- Joins a gearmotor's shaft to the two toothed discs that drive a robot's track.
- Datum: the motor's mounting face, distances outward along the shaft in mm.
- Shaft: 3.98 across, ends at 12.5, with a flat over its last 9 that leaves 3.5.
- Wall and motor screw heads fill the space up to 3.65.
- Inner disc from 15.5 to 17.5, outer disc from 34.5 to 36.5. Their centre holes will be cut to suit the hub. Three posts tie them together.
- The teeth of both discs must line up without adjustment.
- A cap with an M3 × 8 screw sits on the outer disc; the screw reaches 5.7 below the cap's seat.
- Room: 12 across, inside the posts and their screws.
- Torque 0.39 N m, peak 0.78; track pull 39 N at 26.
- 600 a year.

Both discs have to be driven, and their teeth must agree. So the hub carries two pairs of milled flats that lie alike: 7.5 mm apart on a 9 mm barrel for the inner disc, and 5 mm apart on a 6.5 mm shank for the outer. The step lets the inner disc slide over the shank to its place.

The cap clamps the outer disc against the barrel's end. The shank stops 0.5 mm short of the cap, so the disc is really gripped. The collar also stops 0.5 mm short of the inner disc, which the posts place; two stops would fight each other.

The hub starts 4 mm from the motor face, clear of the screw heads, and takes 8.5 mm of shaft in a 4 mm bore. An M3 set screw bears on the flat, with 3.5 mm of thread in the 11 mm collar. Stainless 303 machines freely and holds that small thread better than aluminium. It is turned in two set-ups, then milled and drilled.

CAD program (CadQuery, mm):

```python
"""Drive hub. z = 0 is the end toward the motor; the set screw lies along +x."""

import math
import cadquery as cq

WIDTH = 225
M3 = 3
M3_TAP_DRILL = 2.5
TRACK_W = 41
TRACK_X = (WIDTH - TRACK_W) / 2
DISC_T = 2
POST_L = 17
WHEEL_W = POST_L + 2 * DISC_T
WHEEL_IN = TRACK_X - WHEEL_W / 2
CLAMP_GAP = 0.5  # the hub ends short of its cap
THREAD_L, DRILLED_L = 8.5, 10.5
EDGE = 0.3
HUB_D, HUB_X, SET_SCREW_AT = 11, 70, 4.5
HUB_BORE, HUB_BORE_L, HUB_DRILL, HUB_DRILL_L = 4, 9, 3.8, 9.7  # for a 4 mm D shaft
SHANK_D, SHANK_AF = 6.5, 5  # carries the outer disc, which the cap clamps on the barrel's end
BARREL_D, BARREL_AF = 9, 7.5  # carries the inner disc; both pairs of flats lie alike, which keeps the teeth in line
COLLAR_L = WHEEL_IN - HUB_X - CLAMP_GAP
HUB_SHOULDER = WHEEL_IN - HUB_X + DISC_T + POST_L
HUB_END = HUB_SHOULDER + DISC_T - CLAMP_GAP


def drill_point(d):
    return d / 2 / math.tan(math.radians(59))


def tapped(face, way):
    """Half section (r, z) of a blind M3 hole in the end at z = face, from its point to its mouth."""
    r = M3_TAP_DRILL / 2
    return [(0, face + way * (DRILLED_L + drill_point(M3_TAP_DRILL))), (r, face + way * DRILLED_L), (r, face + way * THREAD_L),
            (M3 / 2, face + way * THREAD_L), (M3 / 2, face + way * EDGE), (M3 / 2 + EDGE, face)]


bore, body, barrel, shank = HUB_BORE / 2, HUB_D / 2, BARREL_D / 2, SHANK_D / 2
hub = (
    cq.Workplane("XZ")
    .polyline([
        (0, HUB_DRILL_L + drill_point(HUB_DRILL)), (HUB_DRILL / 2, HUB_DRILL_L), (HUB_DRILL / 2, HUB_BORE_L), (bore, HUB_BORE_L),
        (bore, EDGE), (bore + EDGE, 0), (body - EDGE, 0), (body, EDGE),
        (body, COLLAR_L - EDGE), (body - EDGE, COLLAR_L), (barrel, COLLAR_L),
        (barrel, HUB_SHOULDER - EDGE), (barrel - EDGE, HUB_SHOULDER), (shank, HUB_SHOULDER), (shank, HUB_END - EDGE), (shank - EDGE, HUB_END),
        *reversed(tapped(HUB_END, -1)),
    ])
    .close()
    .revolve(360, (0, 0, 0), (0, 1, 0))
)
for across, start in ((BARREL_AF, COLLAR_L), (SHANK_AF, HUB_SHOULDER)):  # flats that drive the inner and the outer disc
    hub = hub.cut(
        cq.Workplane("XY", origin=(0, 0, start))
        .rarray(across + HUB_D, 1, 2, 1)
        .rect(HUB_D, HUB_D)
        .extrude(HUB_END - start)
    )
hub = hub.cut(cq.Workplane("YZ").center(0, SET_SCREW_AT).circle(M3 / 2).extrude(HUB_D))

result = hub
```
